A turning scale on a rotary platform has one tick per degree, and this fixed plate beside it must let the eye read 0.1 degree, whichever way the scale is counted. Distances are from the platform's axis, heights from the top of the block that carries the plate. The scale's edge runs at 103 mm, with its top at 1.9 mm. The block reaches from 108.5 to 133 mm and is 50 mm wide; it has four M2 threads, 127 mm out and 16 and 21.5 mm to either side of the centre line. Between block and scale stands the rim of a guard, 1.1 mm below the block's top. Forty plates a year are needed, and they stay in place in a bake at 150 C.

To split a degree into ten, each vernier division must differ from the scale's by 0.1 degree. I make it 1.1 degrees, since at a radius of 104 mm that spaces the ticks 2.0 mm apart, where 0.9 would give only 1.6. Ten divisions lie on either side of the zero, so the scale can be read both ways.

The plate reaches 4.5 mm inward past its block, over the guard's rim, and stops 1 mm short of the scale. That edge is an arc about the platform's axis, so the gap is even along all 21 ticks. With 1.9 mm sheet the top is level with the scale's, and a slanting view does not shift the reading.

Zero, fifth and tenth ticks are 9.5 mm long and the others 4.5. A dot marks each end.

The laser engraves and cuts the plate from aluminium sheet. Its four screw holes are then countersunk, which keeps the top flat.

CAD program (CadQuery, mm):

```python
"""Vernier plate."""

from math import cos, radians, sin
import cadquery as cq

CLEAR = {2: 2.4, 2.5: 2.9, 3: 3.4, 4: 4.5, 5: 5.5}
SUNK_HEAD = 2.24
SHEET_T = 1.9
SCALE_D = 206
DOT_D = 2.2
DOT_STEP = 5
TICK_W, TICK_DEPTH, TICK_L, LONG_TICK_L = 0.3, 0.3, 4.5, 9.5
VERNIER_GAP, VERNIER_R, VERNIER_W = 1, 133, 50
VERNIER_DIVISIONS, VERNIER_STEP, VERNIER_DOT_R = 10, 1.1, 117
VERNIER_EDGE_R = SCALE_D / 2 + VERNIER_GAP
VERNIER_PLATE_SCREWS = [(127, side * y) for side in (-1, 1) for y in (16, 21.5)]
GUARD_D = 217


def polar(r, angle):
    return r * cos(radians(angle)), r * sin(radians(angle))


VERNIER_CENTRE = (-GUARD_D / 2, 0)
VERNIER_DOTS = [polar(VERNIER_DOT_R, side * VERNIER_DIVISIONS * VERNIER_STEP) for side in (-1, 1)]


def vernier_blank(inner_r):
    """Blank of the vernier, whose origin lies on the guard's outside."""
    return (
        cq.Workplane("XY", origin=(*VERNIER_CENTRE, 0))
        .circle(VERNIER_R)
        .circle(inner_r)
        .extrude(SHEET_T)
        .intersect(cq.Workplane("XY").box(VERNIER_R, VERNIER_W, SHEET_T, centered=(True, True, False)))
    )


plate = (
    vernier_blank(VERNIER_EDGE_R)
    .faces(">Z")
    .workplane(origin=(*VERNIER_CENTRE, SHEET_T))
    .pushPoints(VERNIER_PLATE_SCREWS)
    .cskHole(CLEAR[2], SUNK_HEAD * 2, 90)
)

top = cq.Workplane("XY", origin=(*VERNIER_CENTRE, SHEET_T))
for k in range(-VERNIER_DIVISIONS, VERNIER_DIVISIONS + 1):
    length = TICK_L if k % DOT_STEP else LONG_TICK_L
    plate = plate.cut(
        top.transformed(rotate=(0, 0, k * VERNIER_STEP))
        .center(VERNIER_EDGE_R, 0)
        .rect(2 * length, TICK_W)
        .extrude(-TICK_DEPTH)
    )
plate = plate.cut(top.pushPoints(VERNIER_DOTS).circle(DOT_D / 2).extrude(-TICK_DEPTH))

result = plate
```
